Three of these carry the duct round each propeller of an underwater vehicle; with six thrusters that makes 18 a year.

Measure from the duct's wide end. The duct is 58 mm long, 75 mm across at that end, and narrows by 3.2° a side. It is riveted at 7 and 51 mm through 2.6 mm holes. The motor's holder takes 2.2 mm tapping screws at 155 and 179 mm, and offers a slot 12.4 wide and 2.9 high, in line with the duct's slope. Behind the holder a cable gland reaches to 203 mm, and it shouldn't take knocks.

A sideways push of 100 N on the duct must not close the 1.7 mm gap to the blades. Water must pass freely along the thruster. Sea water, 60 m.

The slot suits a small channel, 12 x 2.5 mm with 1.2 mm walls, which is sold by the length. It only needs sawing and four holes drilled in a jig; the jig also sets the duct square to the motor. Anodised 6063 stands sea water at little weight.

The channel lies flat against the duct, open side outward, so the flow along the thruster meets only its small end section. Its second moments are 6 and 264 mm⁴. Between the nearest fastenings, 104 mm apart, three stays with their ends held square move 100 × 104³ / (12 × 69,000 × 1.5 × 270) = 0.34 mm. Play in the joints adds to this, so the whole cage still has to be tested against the 1.7 mm.

At 210 mm long, the stays stand 7 mm past the gland and fend off flat surfaces.

CAD program (CadQuery, mm):

```python
"""Stay."""

import cadquery as cq

CLEAR = {2: 2.4, 3: 3.4, 4: 4.5, 5: 5.5, 6: 6.6}  # clearance holes
STAY_W = 12
STAY_H = 2.5
STAY_WALL = 1.2
STAY_L = 210
RIVET_HOLE = 2.6
RIVETS_AT = (7, 51)
STAY_SCREWS_AT = (155, 179)
STAY_HOLES = {RIVET_HOLE: RIVETS_AT, CLEAR[2]: STAY_SCREWS_AT}


def channel(width, height, wall, length):
    """A channel: its back on the x axis, open toward +y."""
    inner = width / 2 - wall
    return (
        cq.Workplane("XY")
        .polyline(
            [
                (-width / 2, 0),
                (width / 2, 0),
                (width / 2, height),
                (inner, height),
                (inner, wall),
                (-inner, wall),
                (-inner, height),
                (-width / 2, height),
            ]
        )
        .close()
        .extrude(length)
    )


part = channel(STAY_W, STAY_H, STAY_WALL, STAY_L)
for d, spots in STAY_HOLES.items():
    holes = (
        cq.Workplane("XZ")
        .pushPoints([(0, z) for z in spots])
        .circle(d / 2)
        .extrude(-STAY_WALL)
    )
    part = part.cut(holes)

result = part
```
